This end shield bolts a servo motor to its machine and carries the main bearing, which loads it with 964 N radially and 286 N axially, in coolant mist. Taking the mounting face as zero, the machine needs a 110 h7 pilot 6 mm high and four 9 mm holes on a 145 mm circle in a 130 mm square, with M8 screws put in from behind; a 47 × 7 mm shaft seal lies from 0 to 7 mm behind the face, a 62 × 16 mm bearing from 9 to 25 mm with a DIN 472 circlip behind it, and the winding begins at 20 mm, between 37 and 57 mm radius, and the turning rotor, 70 mm across at its end, at 30 mm. The motor's housing meets it 15 mm behind the face with a 125 mm spigot 6 mm long and M6 threads at (35, 58) mm from the axis and every quarter turn on; 6,000 a year.

At 6,000 a year a die casting in A380 pays, and it asks for even walls. Solid metal behind the pilot would be 11 mm thick, so three pockets 8 mm deep from the front leave a web of 3 mm, with three ribs between them that are cored from behind.

The bearing's hub is 70 mm across and reaches back inside the winding, so the two share the same length. Its wall is 4 mm, and 2.5 mm at the circlip groove. A shoulder 2.5 mm wide in front of the bearing takes forward thrust; the circlip takes rearward thrust.

Ears 12 mm thick surround the mounting holes, with the corners cut away behind them for the M8 heads. The M6 heads sink into counterbores 7 mm deep, 1 mm below the mounting face. Pilot, face, bearing seat, seal bore and the 125 mm register are turned after painting, with 0.5 mm of stock. An undercut at the pilot's root lets the face seat flat.

The part in FreeCAD (millimetres):

```python
"""Front shield."""

import math

import FreeCAD as App
import Part
from FreeCAD import Vector

STOCK = 0.5  # on cast faces that are machined
DRAFT, CORE_DRAFT = 1.5, 3  # die casting, degrees, outside and inside
CAST_R, LEAD_IN = 0.8, 0.5
EDGE_BREAK = 0.3  # on the cut edges of the shields that a hand meets
CLEARANCE = {3: 3.4, 4: 4.5, 6: 6.6}
FLANGE, FLANGE_R = 130, 20
BOLT_CIRCLE, BOLT_HOLE = 145, 9
PILOT_D, PILOT_H = 110, 6
PILOT_RELIEF = (1.4, 0.3)  # width and depth of the undercut at its root
FRONT_L = 15
FLAT, STEP, EDGE_R = 42, 50, 2.5  # half a flat's width, and where the corner's floor meets its steps
TIE_X, TIE_Y = 35, 58  # the shield screws, turned like a pinwheel
TIE_SCREWS = [(TIE_X, TIE_Y), (-TIE_Y, TIE_X), (-TIE_X, -TIE_Y), (TIE_Y, -TIE_X)]
FRONT_REGISTER = 125
SPIGOT_L = 6
RIM_T, EAR_T, EAR_R, NOTCH_BLEND = 5.5, 12, 11.5, 1.2
TIE_BORE_D, TIE_BORE_DEEP = 11, 7
POCKET_IN_R, POCKET_OUT_R, POCKET_DEEP, RIB_W = 29.5, 51, 8, 9
WEB_Z, INNER_RIB_T, INNER_RIB_Z = -5, 3, -8
CAST_WALL, RIM_CORE_Z, HUB_CORE_Z = 2.2, -3.5, 1.5  # rim, hub and ribs are cored out from behind
SEAL_OD = 47
SEAL_W = 7
SEAL_STOP_D = 43
FRONT_BEARING = (30, 62, 16)  # 6206: bore, outside, width
FRONT_BEARING_Z, FRONT_HUB_D, FRONT_HUB_Z, FRONT_RELIEF_D = -9, 70, -29, 57
FRONT_BEARING_END_Z = FRONT_BEARING_Z - FRONT_BEARING[2]
BORE_CLIP = dict(groove=65, slot=2.15, t=2, lug=7.3, b=5.5, hole=2.5, gap=8.1)  # DIN 472 62 x 2
Z_AXIS = Vector(0, 0, 1)


def polar(r, degrees):
    return r * math.cos(math.radians(degrees)), r * math.sin(math.radians(degrees))


def rise(length, degrees):
    return length * math.tan(math.radians(degrees))


def bearing_of(point):
    """The direction of a point from the origin, in degrees."""
    return math.degrees(math.atan2(point[1], point[0]))


def revolved(*points):
    """A solid of (radius, z) points, revolved about z."""
    section = [Vector(r, 0, z) for r, z in points]
    solid = Part.Face(Part.makePolygon(section + section[:1])).revolve(Vector(), Z_AXIS, 360)
    if solid.Volume < 0:
        solid.reverse()
    return solid


def outline(corners, z, inset=0):
    """A wire at z, counterclockwise, of (x, y, radius, from, to) arcs joined by lines.

    An arc that runs clockwise is hollow; one of no radius is a sharp corner.
    """
    pieces = []
    for x, y, r, start, end in corners:
        r += inset if end < start else -inset
        middle = (start + end) / 2
        if r > 0:
            offsets = [polar(r, a) for a in (start, middle, end)]
        else:
            offsets = [polar(r / math.cos(math.radians(end - start) / 2), middle)]
        pieces.append([Vector(x + dx, y + dy, z) for dx, dy in offsets])
    edges = []
    for piece, following in zip(pieces, pieces[1:] + pieces[:1]):
        if len(piece) == 3:
            edges.append(Part.Arc(*piece).toShape())
        if piece[-1].distanceToPoint(following[0]) > 1e-6:
            edges.append(Part.LineSegment(piece[-1], following[0]).toShape())
    return Part.Wire(edges)


def tapered(corners, z, height, draft):
    """A solid on an outline at z that narrows by the draft over its height."""
    return Part.makeLoft([outline(corners, z), outline(corners, z + height, rise(abs(height), draft))], True, True)


def rectangle(x, length, width, r=0):
    """The corners of a rectangle centred on the x axis at x."""
    return [(x + i * (length / 2 - r), j * (width / 2 - r), r, a, a + 90) for i, j, a in ((1, -1, -90), (1, 1, 0), (-1, 1, 90), (-1, -1, 180))]


def copies(part, count, start=0):
    """Copies of a part turned about z."""
    return [part.rotated(Vector(), Z_AXIS, start + 360 / count * k) for k in range(count)]


def edges_at(part, z):
    return [e for e in part.Edges if abs(e.CenterOfMass.z - z) < 1e-3]


def face_at(part, z):
    """The largest flat face at z."""
    return max([f for f in part.Faces if isinstance(f.Surface, Part.Plane) and abs(f.CenterOfMass.z - z) < 1e-3], key=lambda f: f.Area)


MOUNTING_HOLES = [polar(BOLT_CIRCLE / 2, 45 + 90 * k) for k in range(4)]


def lobe_core():
    """The room in one corner of the housing's outline, beside the register."""
    back = -FRONT_L - STOCK
    height = RIM_CORE_Z - back
    edge, side, r = FLANGE / 2 - CAST_WALL, FLAT - CAST_WALL, 1.2
    core_r = FRONT_REGISTER / 2 + CAST_WALL * 0.8
    low = (edge - r, math.sqrt((core_r + r) ** 2 - (edge - r) ** 2))
    high = (math.sqrt((core_r + r) ** 2 - (side - r) ** 2), side - r)
    lobe = tapered([(edge, side, 0, 0, 90), (*high, r, 90, bearing_of(high) + 180),
                    (0, 0, core_r, bearing_of(high), bearing_of(low)), (*low, r, bearing_of(low) + 180, 360)], back, height, 2)
    # the outer corner's radius runs out to nothing on the way up
    corner_r = EDGE_R - CAST_WALL
    centre = Vector(edge - corner_r, side - corner_r, back)
    rounding = Part.makeCone(corner_r, 0, corner_r / rise(1, 2), centre, Z_AXIS, 90)
    return lobe.cut(Part.makeBox(0.5, 0.5, height, centre).cut(rounding))


def front_shield_cores():
    """What the rear half of the die takes out: the room for the winding, and the heavy places of rim, ribs and hub."""
    back, hub_end = -FRONT_L - STOCK, FRONT_HUB_Z - STOCK
    room_r, hub_r = FRONT_REGISTER / 2 - STOCK / 2, FRONT_HUB_D / 2 + rise(WEB_Z - hub_end, DRAFT)

    room = revolved((hub_r, WEB_Z), (FRONT_HUB_D / 2, hub_end), (room_r + rise(back - hub_end, 2), hub_end), (room_r - rise(RIM_CORE_Z - back, 2), RIM_CORE_Z),
                    (PILOT_D / 2 - 1, RIM_CORE_Z), (POCKET_OUT_R, WEB_Z))
    room = room.makeFillet(CAST_R, [e for z in (RIM_CORE_Z, WEB_Z) for e in edges_at(room, z) if not POCKET_OUT_R - 1 < e.Curve.Radius < PILOT_D / 2])
    rib_h = RIM_CORE_Z - INNER_RIB_Z
    rib = tapered(rectangle((room_r + hub_r) / 2, room_r - hub_r + 4, INNER_RIB_T), RIM_CORE_Z, -rib_h, CORE_DRAFT)
    boss_r = TIE_BORE_D / 2 + CAST_WALL
    bosses = [Part.makeCone(boss_r - rise(rib_h, CORE_DRAFT), boss_r, rib_h, Vector(x, y, INNER_RIB_Z)) for x, y in TIE_SCREWS]
    room = room.cut(copies(rib, 6) + bosses).removeSplitter()
    hollow = tapered(rectangle((POCKET_OUT_R + hub_r) / 2 + 1, POCKET_OUT_R - hub_r + 1.8, RIB_W - 1.5 * CAST_WALL, 1.5),
                     WEB_Z - 2 * CAST_R, HUB_CORE_Z - WEB_Z + 2 * CAST_R, CORE_DRAFT)
    hollow = hollow.makeFillet(CAST_R, edges_at(hollow, HUB_CORE_Z))
    room = room.fuse(copies(hollow, 3, 90)).removeSplitter()

    inner, outer, slope = SEAL_OD / 2 + CAST_WALL, FRONT_RELIEF_D / 2, rise(HUB_CORE_Z - FRONT_BEARING_Z, 2)
    seat_r, stop_r, lip_z = FRONT_BEARING[1] / 2 - STOCK, SEAL_STOP_D / 2 - STOCK, FRONT_BEARING_Z + LEAD_IN
    hub = revolved((0, hub_end), (seat_r + STOCK / 2, hub_end), (seat_r - STOCK / 2, FRONT_BEARING_Z - STOCK), (outer, FRONT_BEARING_Z - STOCK), (outer - slope, HUB_CORE_Z),
                   (inner, HUB_CORE_Z), (inner - slope, lip_z), (stop_r, lip_z), (stop_r, STOCK - SEAL_W), (0, STOCK - SEAL_W))
    hub = hub.makeFillet(CAST_R, edges_at(hub, HUB_CORE_Z))
    return [room, *copies(lobe_core(), 4), hub]


def corner_notch():
    """What is left out behind one corner of the flange, around the ear of its mounting hole."""
    back = -FRONT_L - STOCK
    x, y = MOUNTING_HOLES[0]
    ear_h = EAR_T - RIM_T
    ear = Part.makeCone(EAR_R + 0.1 - rise(ear_h, DRAFT), EAR_R + 0.1, ear_h, Vector(x, y, -EAR_T))
    ear = ear.makeFillet(NOTCH_BLEND, edges_at(ear, -EAR_T))

    outside = [(FLANGE, FLAT, 0, -90, 0), (FLANGE, FLANGE, 0, 0, 90), (FLAT, FLANGE, 0, 90, 180)]
    ear_r, blend = EAR_R - rise(-back - RIM_T, DRAFT), NOTCH_BLEND + 0.3
    near = FLAT + blend
    far = y + math.sqrt((ear_r + blend) ** 2 - (x - near) ** 2)
    tip = bearing_of((near - x, far - y))
    round_ear = [(near, far, blend, 180, tip + 180), (x, y, ear_r, tip, 90 - tip), (far, near, blend, 270 - tip, 270), *outside]
    notch = tapered(round_ear, back, -back - RIM_T, DRAFT)
    notch = notch.makeFillet(NOTCH_BLEND, [e for e in edges_at(notch, -RIM_T) if min(e.CenterOfMass.x, e.CenterOfMass.y) < FLANGE / 2])

    r = 2 * NOTCH_BLEND
    near, far = FLAT + r, STEP + r * (math.sqrt(2) - 1)
    corner = [(near, far, r, 180, 225), (far, near, r, 225, 270), *outside]
    behind_ear = tapered(corner, back, -back - EAR_T + NOTCH_BLEND / 2, DRAFT).cut(ear)
    return notch.fuse(behind_ear).removeSplitter()


def front_pocket():
    """One of the three pockets between the front ribs, centred on the x axis."""
    r = 3.5
    out_r, in_r = POCKET_OUT_R - r, POCKET_IN_R + r
    out_a = 60 - math.degrees(math.asin((RIB_W / 2 + r) / out_r))
    in_a = 60 - math.degrees(math.asin((RIB_W / 2 + r) / in_r))
    mouth = [(0, 0, POCKET_OUT_R, -out_a, out_a), (*polar(out_r, out_a), r, out_a, 150), (*polar(in_r, in_a), r, 150, in_a + 180),
             (0, 0, POCKET_IN_R, in_a, -in_a), (*polar(in_r, -in_a), r, 180 - in_a, 210), (*polar(out_r, -out_a), r, 210, 360 - out_a)]
    pocket = tapered(mouth, PILOT_H, -POCKET_DEEP, 2 * CORE_DRAFT)
    return pocket.makeFillet(2, edges_at(pocket, PILOT_H - POCKET_DEEP))


def front_shield_casting():
    back, hub_end, pilot_r = -FRONT_L - STOCK, FRONT_HUB_Z - STOCK, PILOT_D / 2 + STOCK
    casting = tapered(rectangle(0, FLANGE, FLANGE, FLANGE_R), STOCK, back - STOCK, 1)
    for notch in copies(corner_notch(), 4):
        casting = casting.cut(notch)
    boss = revolved((0, PILOT_H), (0, hub_end), (FRONT_HUB_D / 2 + 1, hub_end), (pilot_r + rise(PILOT_H, DRAFT), STOCK), (pilot_r, PILOT_H))
    casting = casting.fuse(boss).removeSplitter()
    for pocket in copies(front_pocket(), 3, 30):
        casting = casting.cut(pocket)
    casting = casting.removeSplitter()
    casting = casting.makeFillet(CAST_R, [e for e in edges_at(casting, PILOT_H) if e.Vertexes[0].Point.Length < PILOT_D / 2])
    for core in front_shield_cores():
        casting = casting.cut(core)
    return casting


def front_face_line():
    """What is turned from the front, from the rim inward."""
    r, (wide, deep) = PILOT_D / 2 - 0.01, PILOT_RELIEF
    return [(r - deep, 0), (r - deep, wide / 2), (r, wide), (r, PILOT_H - LEAD_IN), (r - LEAD_IN, PILOT_H)]


def seal_bore_line():
    return [(SEAL_OD / 2 + LEAD_IN, PILOT_H), (SEAL_OD / 2, PILOT_H - 2 * LEAD_IN), (SEAL_OD / 2, -SEAL_W), (SEAL_STOP_D / 2, -SEAL_W), (SEAL_STOP_D / 2, FRONT_BEARING_Z - 1)]


def front_seat_line():
    r = FRONT_BEARING[1] / 2
    return [(r + LEAD_IN, FRONT_HUB_Z), (r, FRONT_HUB_Z + LEAD_IN), (r, FRONT_BEARING_Z), (FRONT_RELIEF_D / 2 - 1, FRONT_BEARING_Z)]


def front_register_line():
    r, end = FRONT_REGISTER / 2, SPIGOT_L + LEAD_IN - FRONT_L
    return [(r + LEAD_IN, -FRONT_L), (r, 1.5 - FRONT_L), (r, end), (r - 1, end)]


shield = front_shield_casting()
shield = shield.cut(revolved(*front_face_line(), (FLANGE, PILOT_H), (FLANGE, 0)))
shield = shield.cut(revolved(*seal_bore_line(), (0, FRONT_BEARING_Z - 1), (0, PILOT_H)))
shield = shield.cut(revolved(*front_register_line(), (STEP, FRONT_HUB_Z), (0, FRONT_HUB_Z), (0, FRONT_HUB_Z - 1), (FLANGE, FRONT_HUB_Z - 1), (FLANGE, -FRONT_L)))
shield = shield.cut(revolved(*front_seat_line(), (0, FRONT_BEARING_Z), (0, FRONT_HUB_Z)))
shield = shield.cut(Part.makeCylinder(BORE_CLIP["groove"] / 2, BORE_CLIP["slot"], Vector(0, 0, FRONT_BEARING_END_Z - BORE_CLIP["slot"])))
for x, y in MOUNTING_HOLES:
    shield = shield.cut(Part.makeCylinder(BOLT_HOLE / 2, FRONT_L, Vector(x, y, -FRONT_L)))
for x, y in TIE_SCREWS:
    shield = shield.cut(Part.makeCylinder(TIE_BORE_D / 2, TIE_BORE_DEEP, Vector(x, y, -TIE_BORE_DEEP)))
    shield = shield.cut(Part.makeCylinder(CLEARANCE[6] / 2, FRONT_L, Vector(x, y, -FRONT_L)))
shield = shield.removeSplitter()
shield = shield.makeChamfer(EDGE_BREAK, [e for e in face_at(shield, 0).Edges if e.Vertexes[0].Point.Length > PILOT_D / 2])

result = shield
Part.show(result)
```
